Hot refrigerant leaves the compressor of a refrigerator and goes to a condenser tube fixed in the cabinet. The compressor stands on rubber and rocks each time it starts or stops. Design the tube between them.

Origin: on the floor, under the middle of the cabinet's front face; x right, y back, z up.
- Compressor outlet: a stub along x at y = 464, z = 110. Its open end is at x = -115, with a 6.5 mm bore; the tube enters by 10 mm.
- Condenser: a copper-coated tube, 4.76 mm in diameter, pointing down at (-225, 375), with its tip at z = 175. The new tube slips 10 mm over it.
- Bay: z from 15 to 240, y from 345 to 527, left skin at x = -296. A suction tube runs along x at y = 416, z = 90.
- Both joints are brazed. Isobutane at about 8 bar.

One per unit, 3,000 units a year.

A direct tube would be short and stiff, and its brazed joints would take the rocking. This one takes a detour of six legs, so that it can bend in every direction.

Copper of 6.35 mm diameter and 0.7 mm wall fits both ends without extra fittings: it enters the 6.5 mm stub, and its own 4.95 mm bore slips over the 4.76 mm condenser tube.

From the condenser it drops 135 mm to z = 50, runs 89 mm back, rises 165 mm to z = 215, crosses 45 mm, drops 105 mm and enters the stub. The run at z = 50 passes 40 mm below the suction tube, centre to centre. The top of the loop stays about 22 mm under the bay's roof.

All five bends have a 16 mm radius, so one tool makes them. The shortest leg, 45 mm, still keeps 13 mm straight between its bends for the bender to grip.

CAD program (build123d, mm):

```python
"""Discharge line."""

from build123d import *

TUBE_WALL = 0.7
LINE_D = 6.35
LINE_BEND = 16
SOCKET = 10
STUB_X = -115
TAIL_Z = 175
DRIER_Y = 375
HOT_X = -225
DISCHARGE_AT = (464, 110)
DISCHARGE = [(HOT_X, DRIER_Y, TAIL_Z + SOCKET), (HOT_X, DRIER_Y, 50),
             *[(x, DISCHARGE_AT[0], z) for x, z in ((HOT_X, 50), (HOT_X, 215), (-180, 215))],
             (-180, *DISCHARGE_AT), (STUB_X + SOCKET, *DISCHARGE_AT)]


def bent_line(points, radius):
    with BuildLine() as path:
        FilletPolyline(points, radius=radius)
    return Wire(path.edges())


points = DISCHARGE
radius = LINE_BEND
d = LINE_D
wall = TUBE_WALL

with BuildPart() as part:
    with BuildSketch(Plane(points[0], z_dir=Vector(points[1]) - Vector(points[0]))):
        Circle(d / 2)
        if wall:
            Circle(d / 2 - wall, mode=Mode.SUBTRACT)
    sweep(path=bent_line(points, radius))

result = part.part
```
